Fixed body of a machining slide, in coolant and chips; 150 a year. x starts at the drive end, z at the foot; the screw's axis is at z 50.

- Bed pad 560 × 250; eight M12 bolts, 165 apart, at y ±106
- Two rails, y 45–95, underside z 95: seven M10×90 screws from below (pitch 80, y 64), 8 mm pins 400 apart
- Keepers run outside y 77 and drop to z 36 for fitting
- Nut carrier, 82 wide with a 68 neck, lowest z 19, runs x 78–450; lowered in with its 32 screw
- Drive end: M10 at ±28/±28, pins at y ±60; stop sleeve 54, collar 57.8 × 10
- Front: 66 spigot, 12 long; 62 sleeve, 66 head 12 long; four M8 on 82
- M10 at mid-length, both edges
- Far side, M4: x 75/235/395 z 51.5; x 100/180 z 39; x 157/173 z 10
- 7.5 kN down, 14 kN axial

The nut carrier needs a room wider than its opening, which suits a cored iron casting. The room is 104 wide under a 74 opening, so the 68 neck has 3 mm each side. That leaves walls 23 thick, with the rail screws near their middle.

The 82 wide carrier cannot pass 74, so an 86 × 90 window opens at the drive end. A 36 slot in the rear wall lets the screw down with it. A 20 thick rib ties the walls at mid-length, cut out to let the carrier through.

The walls stop at y 75, so each rail overhangs by 20 and the keepers can reach under it. The flange is 28 thick, which leaves 8 below a dropped keeper's bolts. Counterbores 17 deep bring the M10×90 screws 12 into the rails.

The rail seats are ground after milling. The foot is relieved by 3 over its middle 114, so it stands on two strips. The floor is 10 thick, with four 8 mm drains for coolant.

The part in CadQuery (millimetres):

```python
"""Base."""

from math import cos, radians, sin
import cadquery as cq

PITCH = {3: 0.5, 4: 0.7, 5: 0.8, 6: 1, 8: 1.25, 10: 1.5}
TAP_DRILL = {3: 2.5, 4: 3.3, 5: 4.2, 6: 5, 8: 6.8, 10: 8.5}
CLEARANCE = {3: 3.4, 4: 4.5, 5: 5.5, 6: 6.6, 8: 9, 10: 11, 12: 13.5}
COUNTERBORE = {8: 14, 10: 18, 12: 20}
LEAD_IN = 0.5
BASE_L, BASE_W, FLANGE_T = 560, 250, 28
RELIEF_W, RELIEF_H = 114, 3
WALL_Y, LEDGE_Z, AXIS_Z = 75, 92, 50
END_WALL, LIP_Y, LIP_T, CHANNEL_Y = 30, 37, 9, 52
FLOOR_Z, CAST_R = 13, 3
RIB_T, RIB_R, RIB_Z, RIB_SILL = 20, 46, 54, 3.5
WINDOW_Y, WINDOW_L, SLOT_W = 43, 90, 36  # nut and screw are lowered in here
FOOT_PITCH, FOOT_Y, FOOT_SINK = 165, 106, 13
FOOT_HOLES = [(BASE_L / 2 + k * FOOT_PITCH, side * FOOT_Y) for side in (-1, 1) for k in (-1.5, -0.5, 0.5, 1.5)]
DRAIN_D, DRAINS = 8, [(BASE_L * k / 8, 0) for k in (1, 3, 5, 7)]
SIDE_TAP = (10, 20)
WAY_IN = 45
WAY_LOW = 95
WAY_FIX_Y, WAY_SINK, WAY_TAP = 64, 17, (10, 15)
WAY_XS, WAY_DOWEL_XS = [80 * k for k in range(-3, 4)], (-200, 200)  # from the middle
WAY_HOLES, WAY_DOWELS = ([(BASE_L / 2 + x, side * WAY_FIX_Y) for side in (-1, 1) for x in xs] for xs in (WAY_XS, WAY_DOWEL_XS))
LINER_T = 1.5  # with its epoxy, as scraped to the ways after bonding
WAY_PLAY = 0.03  # set by the gib, and by grinding a keeper's seat or scraping its liner
SADDLE_Z = WAY_LOW - LINER_T - WAY_PLAY
KEEPER_T = 33
REAR_PASS = 55
REAR_SEAT_D = 58
REAR_HEAD = 10
REAR_SEAT = REAR_HEAD + 0.1
BRACKET_HOLES, BRACKET_TAP = [(28 * i, 28 * j) for i in (-1, 1) for j in (-1, 1)], (10, 22)
DOWEL_PRESS = 7.98
DOWEL_HOLE = 13
DOWELS = [(-60, 0), (60, 0)]
HOUSING_PCD = 82
HOUSING_TAP = (8, 17)
PILOT_D = 66
PILOT_L = 12
SLEEVE_HEAD = 12
SLEEVE_PASS = 63
SLEEVE_SEAT = PILOT_L + SLEEVE_HEAD + 0.3  # the sleeve bears on the housing's spigot, and the housing on the base
HOSE_TAP = (4, 11)
HOSE_HOLES = [(-8, 10), (8, 10)]  # along the slide and down, from the ports' axis
HOSE_FIXED = (165, 20)
SWITCH_H = 16
SWITCH_GAP = 1
SWITCH_Z = SADDLE_Z - KEEPER_T - SWITCH_GAP - SWITCH_H / 2
RAIL_L = 470
RAIL_XS, RAIL_TAP = [RAIL_L / 2 + 160 * k for k in (-1, 0, 1)], (4, 10)
CLIP_XS = (100, 180)
CLIP_Z = 39
CLIP_TAP = (4, 11)
BASE_TAPS = [
    *[(x, WALL_Y, SWITCH_Z, RAIL_TAP) for x in RAIL_XS],
    *[(x, WALL_Y, CLIP_Z, CLIP_TAP) for x in CLIP_XS],
    *[(HOSE_FIXED[0] + x, BASE_W / 2, HOSE_FIXED[1] - down, HOSE_TAP) for x, down in HOSE_HOLES],
]


def four_on(pcd, start=0):
    """Four places on a bolt circle."""
    return [(pcd / 2 * cos(radians(start + 90 * k)), pcd / 2 * sin(radians(start + 90 * k))) for k in range(4)]


def drill_depth(size, depth):
    """How deep the tap drill's full diameter goes for a blind thread."""
    return depth + 2 * PITCH[size]


def on_face(part, normal, origin, points=((0, 0),)):
    """Places on a face. Its x is the piece's y on an end face, and else the piece's x."""
    x_dir = (0, 1, 0) if normal[0] else (1, 0, 0)
    face = cq.Workplane(cq.Plane(origin, x_dir, normal))
    return part.copyWorkplane(face).pushPoints(list(points))


def chamfered_bore(places, d, depth):
    return places.cskHole(d, d + 2 * LEAD_IN, 90, depth)


def tapped(places, size, depth):
    return places.cboreHole(TAP_DRILL[size], size, depth, drill_depth(size, depth))


def counterbored(places, size, sink, depth):
    return places.cboreHole(CLEARANCE[size], COUNTERBORE[size], sink, depth)


def both_sides(half):
    return half + [(-y, z) for y, z in reversed(half)]


def make_channel(top=WAY_LOW):
    """The cored room of the base, with its opening carried up to top."""
    inner_l, roof = BASE_L - 2 * END_WALL, LEDGE_Z - LIP_T
    bay_l = (inner_l - RIB_T) / 2
    bays = (
        cq.Workplane("XY", origin=(BASE_L / 2, 0, FLOOR_Z))
        .rarray(bay_l + RIB_T, 1, 2, 1)
        .box(bay_l, 2 * CHANNEL_Y, roof - FLOOR_Z, centered=(True, True, False))
        .edges()
        .fillet(CAST_R)
    )
    gap = (  # the nut passes through the cross rib
        cq.Workplane("YZ", origin=(BASE_L / 2 - RIB_T, 0, 0))
        .moveTo(-RIB_R, RIB_Z)
        .threePointArc((0, RIB_Z - RIB_R), (RIB_R, RIB_Z))
        .lineTo(RIB_R, roof - RIB_SILL)
        .lineTo(-RIB_R, roof - RIB_SILL)
        .close()
        .extrude(2 * RIB_T)
        .edges("|X and >Z")
        .fillet(CAST_R)
        .intersect(
            cq.Workplane("XY", origin=(BASE_L / 2, 0, FLOOR_Z + RIB_SILL))
            .box(2 * RIB_T, 2 * CHANNEL_Y, roof - FLOOR_Z - 2 * RIB_SILL, centered=(True, True, False))
        )
    )
    opening = (
        cq.Workplane("XY", origin=(BASE_L / 2, 0, RIB_Z))
        .rect(inner_l, 2 * LIP_Y)
        .extrude(top - RIB_Z)
        .edges("|Z")
        .fillet(CAST_R)
    )
    window = (
        cq.Workplane("XY", origin=(END_WALL + WINDOW_L / 2, 0, RIB_Z))
        .rect(WINDOW_L, 2 * WINDOW_Y)
        .extrude(top - RIB_Z)
        .edges("|Z")
        .fillet(CAST_R)
    )
    return bays.union(gap).union(opening.union(window))


half = [(RELIEF_W / 2, RELIEF_H), (RELIEF_W / 2, 0), (BASE_W / 2, 0), (BASE_W / 2, FLANGE_T), (WALL_Y, FLANGE_T), (WALL_Y, WAY_LOW), (WAY_IN, WAY_LOW), (WAY_IN, LEDGE_Z)]
channel = make_channel()
rear_pass = cq.Workplane("YZ", origin=(0, 0, AXIS_Z)).circle(REAR_PASS / 2).extrude(END_WALL + CAST_R)
rear_slot = cq.Workplane("XY", origin=(0, 0, AXIS_Z)).box(
    END_WALL + CAST_R, SLOT_W, LEDGE_Z - AXIS_Z, centered=(False, True, False)
)

base = cq.Workplane("YZ").polyline(both_sides(half)).close().extrude(BASE_L)
base = base.cut(channel).cut(rear_pass.union(rear_slot))
base = chamfered_bore(on_face(base, (-1, 0, 0), (0, 0, AXIS_Z)), REAR_SEAT_D, REAR_SEAT)
base = counterbored(on_face(base, (0, 0, -1), (0, 0, 0), WAY_HOLES), WAY_TAP[0], WAY_SINK, WAY_LOW)
base = on_face(base, (0, 0, 1), (0, 0, WAY_LOW), WAY_DOWELS).hole(DOWEL_PRESS, DOWEL_HOLE)
base = counterbored(on_face(base, (0, 0, 1), (0, 0, FLANGE_T), FOOT_HOLES), 12, FOOT_SINK, FLANGE_T)
base = on_face(base, (0, 0, 1), (0, 0, FLOOR_Z), DRAINS).hole(DRAIN_D, FLOOR_Z)
for side in (-1, 1):
    base = tapped(on_face(base, (0, side, 0), (BASE_L / 2, side * BASE_W / 2, FLANGE_T / 2)), *SIDE_TAP)
for x, y, z, tap in BASE_TAPS:
    base = tapped(on_face(base, (0, 1, 0), (x, y, z)), *tap)
base = tapped(on_face(base, (-1, 0, 0), (0, 0, AXIS_Z), BRACKET_HOLES), *BRACKET_TAP)
base = on_face(base, (-1, 0, 0), (0, 0, AXIS_Z), DOWELS).hole(DOWEL_PRESS, DOWEL_HOLE)
base = on_face(base, (1, 0, 0), (BASE_L, 0, AXIS_Z)).hole(SLEEVE_PASS, END_WALL)
base = chamfered_bore(on_face(base, (1, 0, 0), (BASE_L, 0, AXIS_Z)), PILOT_D, SLEEVE_SEAT)
base = tapped(on_face(base, (1, 0, 0), (BASE_L, 0, AXIS_Z), four_on(HOUSING_PCD, 45)), *HOUSING_TAP)

result = base
```
